A floor robot's laser scanner sits under a cap that must give way 2.4 mm rearward when it hits furniture. Design the part that carries this cap on the deck and lets it slide.

Datum: scanner axis and deck top, x rearward.
- Cap: four 5 mm posts with 1.8 mm screw pilots, on a 35 mm radius at 45° to x, ending 5.8 mm up.
- Deck: 2.4 mm thick, with a slot 4.9 mm wide and 7 mm long under each post, from 2.3 mm ahead of it to 4.7 mm behind. 9 mm washers run underneath.
- Scanner head: 58 mm across, spinning on its fixed axis. A fixed collar of 83.2 mm bore surrounds everything.
- Two 4 mm springs lie along x at y ±35, 2.2 mm below the deck top. Their front ends, at x -6, need pushing.
- A switch lever at x 37, y 0, 7 to 10 mm below the deck top, must be pressed rearward. The deck is open above the springs, and ahead of each it has a slot 2.6 mm wide and 4.3 mm deep, from x -9.4 to -6. At the lever it has an opening 6.8 mm wide, from x 34.1 to 39.8.

The robot can push on with 16 N. 50,000 a year.

One moulding can join the four posts, guide them and work both springs and switch, so I make it in PC-ABS, which stands knocks.

It is a flat ring 1.6 mm thick, 77.6 mm outside and 63.8 mm inside. At full travel that leaves 0.5 mm to the scanner head and 0.4 mm to the collar. Feet flare from the posts' 5 mm to 7.2 mm at the ring.

Under each foot a 4.6 mm spigot runs in the deck's slot. It is 2.6 mm long in a 2.4 mm deck, so the screws clamp the washers against the spigots and leave 0.2 mm to slide. The screw holes are 2.6 mm.

Two blades, 2 mm wide and 4.1 mm deep, push the springs. A tab 6 mm wide reaches 10.7 mm down to cover the switch lever's full width. Everything below the ring points straight down, so the mould needs no slides.

The part in build123d (millimetres):

```python
"""Turret base. The scanner axis stands at x -46, y 0, and the deck top is at z 75.2; +x is rearward."""

from math import copysign, cos, radians, sin
from build123d import *

DRAFT = 1
DEEP_DRAFT = 0.6
PILOT = 2.3
SMALL_CLEAR = 2.5
DECK = 72.8
DECK_TOP = 75.2
TURRET = (-46, 0)
TURRET_D = 76
TURRET_POST_R = 35
TURRET_TRAVEL, TURRET_FOOT, TURRET_SPIGOT, TURRET_TAB = 2.4, 81, 4.6, (-11.5, -9, -3, 3)  # the cap gives way to a knock
TROUGH_X, TROUGH_Z, TURRET_SWITCH_Z = (-52, -40), 73, 69.5
HEAD_D = 59
SIDES = (-1, 1)  # left, right
CUT = Mode.SUBTRACT


def rect(x0, x1, y0, y1, z=0, r=0, on=Plane.XY):
    with BuildSketch(on.offset(z)) as outline:
        with Locations(((x0 + x1) / 2, (y0 + y1) / 2)):
            RectangleRounded(abs(x1 - x0), abs(y1 - y0), r) if r else Rectangle(abs(x1 - x0), abs(y1 - y0))
    return outline.sketch


def discs(points, d, z=0, on=Plane.XY):
    with BuildSketch(on.offset(z)) as outline:
        with Locations(*points):
            Circle(d / 2)
    return outline.sketch


def polar(r, angle, about=(0, 0)):
    return about[0] + r * cos(radians(angle)), about[1] + r * sin(radians(angle))


def drafted(sketch, height, draft=DRAFT, r=0, root=0):
    """The sketch extruded (backward if the height is negative), narrowing as it goes. r rounds its far edge; root is a fillet on to the floor that it stands on."""
    solids = []
    for face in sketch.faces():
        normal = face.normal_at()
        solid = Solid.extrude(face, normal * height)
        if draft:
            walls = [f for f in solid.faces() if abs(f.normal_at().dot(normal)) < 0.5]
            solid = solid.draft(walls, Plane(face.center(), z_dir=normal * height), draft)
        if r:
            solid = solid.fillet(r, solid.faces().sort_by(Axis((0, 0, 0), normal * height))[-1].edges())
        if root:
            solid = solid.fuse(Solid.extrude(Face(face.outer_wire().offset_2d(root + 0.1, Kind.INTERSECTION)), normal * copysign(0.5, -height))).solid()
            solid = solid.fillet(root, [e for e in solid.edges() if face.is_inside(e @ 0.5)])
        solids.append(solid)
    return solids[0] if len(solids) == 1 else Compound(solids)


def pad(sketch, height, draft=DRAFT, mode=Mode.ADD, r=0, root=0):
    add(drafted(sketch, height, draft, r, root), mode=mode)


def pocket(sketch, depth, draft=DRAFT, r=0):
    pad(sketch, depth, draft, CUT, r)


def pilots(points, face, depth, d=PILOT, on=Plane.XY):
    pocket(discs(points, d, face, on), depth, DEEP_DRAFT)


TURRET_POSTS = [polar(TURRET_POST_R, 45 + 90 * k, TURRET) for k in range(4)]
TROUGHS = [side * TURRET_POST_R for side in SIDES]

top = DECK_TOP + 1.6
with BuildPart() as base:
    pad(discs([TURRET], TURRET_D + 1.6, DECK_TOP) - discs([TURRET], HEAD_D + 2 * TURRET_TRAVEL, DECK_TOP), top - DECK_TOP, 0)
    pad(discs(TURRET_POSTS, 7.2, DECK_TOP), top - DECK_TOP, 0)
    pad(discs(TURRET_POSTS, 7.2, top), TURRET_FOOT - top, 14)  # the posts' flared feet
    # Spigots that run in the deck, blades for the springs, and the tab that presses the switch
    pad(discs(TURRET_POSTS, TURRET_SPIGOT, DECK_TOP), DECK - 0.2 - DECK_TOP, 0)
    pilots(TURRET_POSTS, TURRET_FOOT, -9, SMALL_CLEAR + 0.1)
    for y in TROUGHS:
        pad(rect(TROUGH_X[0] - 3, TROUGH_X[0], y - 1, y + 1, DECK_TOP), TROUGH_Z - 1.9 - DECK_TOP, DEEP_DRAFT)
    pad(rect(*TURRET_TAB, DECK_TOP), TURRET_SWITCH_Z - 5 - DECK_TOP, DEEP_DRAFT)

result = base.part
```
